Keep rain and dust out of the control box, 120 a year. The lid is a flat 2 mm sheet that comes to rest on the box's walls, metal to metal. Inside the walls, which are 290 mm apart both ways, runs a flat rim 13 mm wide whose face lies 2 mm below the lid. The seal goes in that gap. Eight M4 screws pass through it into the rim: one at each corner and one at the middle of each side, on a square with lines 138.5 mm from the centre. The lid is opened for service and must seal again when closed. Thin sheet between the screws must not bulge.

The lid stops on the walls, so the gap is always 2 mm however hard the screws are turned. A 3 mm seal is then squeezed by a third. Closed-cell foam takes that with little force, so the thin lid stays flat between screws, and it does not soak up water.

The frame is one piece, because joints at the corners would leak. It measures 289 mm outside, half a millimetre inside each wall, so it drops in without being pinched under the lid's edge. The opening is 264 mm with 5 mm corners, in line with the rim.

The strip is 12.5 mm wide. The 4.5 mm screw holes leave about 4 mm of foam on each side. It is laser-cut from sheet and glued to the rim, so it stays put when the lid comes off.

The part in OpenSCAD (millimetres):

```openscad
// Lid gasket.

$fn = 96;

BOX = 294;
BOX_T = 2;
RIM = 13;
GASKET_T = 3;
BOX_IN = BOX - 2 * BOX_T;
LID_SCREWS = [
    for (a = [-1:1], b = [-1:1])
        if (a != 0 || b != 0) [a, b] * (BOX_IN - RIM) / 2
];

outside = BOX_IN - 1;
inside = BOX_IN - 2 * RIM;
inside_r = 5;
hole = 4.5;  // M4, ISO 273 medium
t = GASKET_T;

module holes(d, points) {
    for (p = points)
        translate(p) circle(d = d);
}

linear_extrude(t)
    difference() {
        square(outside, center = true);
        offset(r = inside_r)
            square(inside - 2 * inside_r, center = true);
        holes(hole, LID_SCREWS);
    }
```
